This is the repeating piece of a hinged track for a 27 kg vehicle on grass, mud and stones; 384 are needed a year. Links join at a 31 mm pitch on steel pins 3 mm in diameter and 50 mm long, knurled at one end. Measured from the pins' line and the track's middle, wheel rims 20 mm wide run 4 mm inside the line, with notches for guides on both sides that leave room to 11 mm inside the line and 17 mm from the middle. The sprocket has two teeth per link, 10 mm wide, which push at the pins' line and reach up to 4 mm beyond it. Tension peaks at about 285 N. Sun and wet are normal, and users replace broken links themselves.

A mould for pockets, lugs and cross holes would cost too much for 384 links a year, so they are printed, in ASA for its resistance to sunlight. Each is printed standing on its end, so the pull runs along the layers and does not part them.

One 18 mm middle knuckle hinges between two outer ones, with 0.3 mm gaps. The pin is pressed into the outer knuckles at 2.97 mm and turns in the middle one at 3.2 mm. That hole is set in by 0.1 mm, half the play, so the pitch is 31.0 mm under pull.

Two pockets, 11 mm wide, let the teeth push on the middle knuckle and on a round bar in turn. Where the middle knuckle meets a pocket, the link is only 18 mm wide and about 80 mm² remain: 285 / 80 = 3.6 MPa on average.

Two pairs of lugs, starting 10.4 mm from the middle, straddle the wheel rims. One cleat stands 6.4 mm above the tread for grip.

CAD program (FreeCAD, mm):

```python
"""Track link."""

import math

import FreeCAD as App
import Part
from FreeCAD import Vector

LINK_PITCH = 31
LINK_W = 50
KNUCKLE_R, KNUCKLE_W, KNUCKLE_GAP, PIN_D, LINK_T, TREAD_TOP = 4, 18, 0.3, 3, 3, 5.6
PIN_RUN, PIN_GRIP = 3.2, 2.97  # the pin turns in the middle knuckle and is pressed into the outer ones, where its knurl bites
PIN_PLAY = (PIN_RUN - PIN_D) / 2  # the running hole is set in by this, so that LINK_PITCH is the pitch under pull
PIN_MOUTH = 3.8
POCKET_W, POCKET_TOP = 11, 4.4  # two pockets in each link take the sprocket's teeth
CLEAT_TOP, CLEAT_ROOT, CLEAT_TIP = 12, 6, 3.5
RIM_W = 20
LUG_W, LUG_DEPTH, LUG_ROOT, LUG_TIP, LUG_PLAY = 6, 9.5, 7.6, 2, 0.4
LUGS = (8.5, 22.5)  # along the link, from its first pin
BOTH = (-1, 1)
pin_hole = PIN_GRIP


def lines(*points):
    """Edges through (y, z) points."""
    return Part.makePolygon([Vector(0, y, z) for y, z in points]).Edges


def arc(y, z, radius, start, end):
    """Arc about (y, z), with its angles in degrees from +y towards +z."""
    angles = [math.radians(a) for a in (start, (start + end) / 2, end)]
    return [Part.Arc(*[Vector(0, y + radius * math.cos(a), z + radius * math.sin(a)) for a in angles]).toShape()]


def prism(edges, x, width):
    """Extrude a closed YZ profile along X, from x."""
    face = Part.Face(Part.Wire(edges))
    face.translate(Vector(x, 0, 0))
    return face.extrude(Vector(width, 0, 0))


clear, middle, under = KNUCKLE_R + 0.4, LINK_PITCH / 2, TREAD_TOP - LINK_T

# tread, cleat and outer knuckles
tread = prism(
    lines(
        (LINK_PITCH, KNUCKLE_R),
        (LINK_PITCH - clear, TREAD_TOP),
        (middle + CLEAT_ROOT / 2, TREAD_TOP),
        (middle + CLEAT_TIP / 2, CLEAT_TOP),
        (middle - CLEAT_TIP / 2, CLEAT_TOP),
        (middle - CLEAT_ROOT / 2, TREAD_TOP),
        (clear, TREAD_TOP),
        (clear, under),
        (LUGS[1], under),
        (LINK_PITCH - KNUCKLE_R, 0),
    )
    + arc(LINK_PITCH, 0, KNUCKLE_R, 180, 450),
    -LINK_W / 2,
    LINK_W,
)

# middle knuckle, and the rail that the wheels run on
rail = prism(
    lines(
        (0, -KNUCKLE_R),
        (LINK_PITCH - clear, -KNUCKLE_R),
        (LINK_PITCH - clear, TREAD_TOP),
        (clear, TREAD_TOP),
        (0, KNUCKLE_R),
    )
    + arc(0, 0, KNUCKLE_R, 90, 270),
    -KNUCKLE_W / 2,
    KNUCKLE_W,
)
link = tread.fuse(rail).removeSplitter()

gap_w = KNUCKLE_W + 2 * KNUCKLE_GAP
link = link.cut(Part.makeBox(gap_w, 2 * clear, 2 * CLEAT_TOP, Vector(-gap_w / 2, LINK_PITCH - clear, -CLEAT_TOP)))

# the pockets leave a round bar under the cleat; the sprocket's teeth push on bar and middle knuckle in turn
pockets = prism(
    lines((0, -KNUCKLE_R), (0, -clear), (LINK_PITCH, -clear), (LINK_PITCH, 0), (middle + KNUCKLE_R, 0))
    + arc(middle, 0, KNUCKLE_R, 0, -90)
    + arc(middle, 0, KNUCKLE_R, -90, -180)
    + lines((middle - KNUCKLE_R, 0), (KNUCKLE_R, 0))
    + arc(0, 0, KNUCKLE_R, 0, -90),
    -POCKET_W / 2,
    POCKET_W,
)
for y in (KNUCKLE_R, middle + KNUCKLE_R):
    pocket = Part.makeBox(POCKET_W, middle - 2 * KNUCKLE_R, POCKET_TOP, Vector(-POCKET_W / 2, y, 0))
    top_edges = [e for e in pocket.Edges if abs(e.CenterOfMass.x) < 0.01 and e.CenterOfMass.z > POCKET_TOP / 2]
    pockets = pockets.fuse(pocket.makeFillet(1, top_edges))
link = link.cut(pockets.removeSplitter())

# guide lugs, which straddle the rims
lugs = []
for side in BOTH:
    for y in LUGS:
        profile = lines(
            (y + LUG_TIP / 2, -LUG_DEPTH),
            (y + LUG_ROOT / 2, under),
            (y - LUG_ROOT / 2, under),
            (y - LUG_TIP / 2, -LUG_DEPTH),
            (y + LUG_TIP / 2, -LUG_DEPTH),
        )
        lugs.append(prism(profile, side * (RIM_W / 2 + LUG_PLAY), side * LUG_W))
link = link.multiFuse(lugs).removeSplitter()

along = Vector(1, 0, 0)
link = link.cut(Part.makeCylinder(PIN_RUN / 2, LINK_W, Vector(-LINK_W / 2, PIN_PLAY, 0), along))
link = link.cut(Part.makeCylinder(pin_hole / 2, LINK_W, Vector(-LINK_W / 2, LINK_PITCH, 0), along))
for side in BOTH:
    mouth = Vector(side * LINK_W / 2, LINK_PITCH, 0)
    link = link.cut(Part.makeCone(PIN_MOUTH / 2, 0, PIN_MOUTH / 2, mouth, Vector(-side, 0, 0)))

result = link.removeSplitter()
Part.show(result)
```
